- Hardwearing path for the rollers of a sled that swings an X-ray C-arm round a patient. The sled runs in grooves on both sides of an aluminium arc; this part lines the outer wall of one groove.
- Datum: the arc's centre. The seat's floor has a radius of 1,283.2. Two lips, 20 apart and 2.5 high, hold the part sideways only.
- The running face must lie at radius 1,280.2.
- The arc spans −44.5° to +22.5°; roller contact runs from −42° to +20°.
- Steel rollers, 50 diameter, flat rim 15.5 wide, up to 4.5 kN on one.
- The part has to go in from an end of the seat. Holes through the arc's wall are allowed outside the rollers' path.
- Two to a machine, 400 a year.

A 50 mm roller with 4.5 kN presses with about 650 MPa, so the path has to be hard steel. The gap between seat floor and running face gives a strip 3 thick, which stands 0.5 above the lips.

I use hard, blued spring-steel strip, rolled the easy way, across its thickness. Even a flat strip would see only 206,000 x 3 / (2 x 1,282) = 241 MPa when bent to this radius, so it stays elastic and bends round the seat by hand. At the full 20 between the lips it would have no side play over its whole length, and could jam on the way in. So it is 19.8 wide, which leaves 0.1 on each side; the rollers' 15.5 rim still lies wholly on it.

It covers the full 67°, about 1,500 mm, so no joint lies under a roller. The lips do not hold it radially, so each end has a 6 mm hole for a pin, at −43.2° and +21.2°. Both lie 1.2°, or 27 mm, beyond the last roller contact.

CAD program (OpenSCAD, mm):

```openscad
// Arc outer track.

$fn = 96;

ROLLER_D = 50;
TRACK_W = 20;  // between the lips of the seat
TRACK_PLAY = 0.1;  // on each side, so that the track slides in from an end
TRACK_T = 3;
ROLLER_PLAY = 0.4;
TRACK_OFF = (ROLLER_D + ROLLER_PLAY + TRACK_T) / 2;
TRACK_PIN_D = 6;
ARC_ANGLES = [-44.5, 22.5];
ARC_GROOVE_R = 1255;
ARC_PINS = [-43.2, 21.2];
ARC_STEPS = 268;  // facets along the arc
eps = 1;

radius = ARC_GROOVE_R + TRACK_OFF;
width = TRACK_W - 2 * TRACK_PLAY;

// x and z of a point on one of the stand's arcs.
function polar(radius, angle) = [-radius * cos(angle), radius * sin(angle)];

function bow(radius, start, end) =
    [for (i = [0:ARC_STEPS]) polar(radius, start + (end - start) * i / ARC_STEPS)];

// x points outward at that angle, z down the arc.
module radial(angle) {
    rotate([0, 180 + angle, 0]) children();
}

module sector(radii, angles) {
    polygon(concat(
        bow(radii[0], angles[0], angles[1]),
        bow(radii[1], angles[1], angles[0])
    ));
}

difference() {
    rotate([90, 0, 0])
        linear_extrude(width, center = true)
            sector([radius - TRACK_T / 2, radius + TRACK_T / 2], ARC_ANGLES);

    for (a = ARC_PINS)
        radial(a)
            translate([radius - TRACK_T / 2 - eps, 0, 0])
                rotate([0, 90, 0])
                    cylinder(d = TRACK_PIN_D, h = TRACK_T + 2 * eps);
}
```
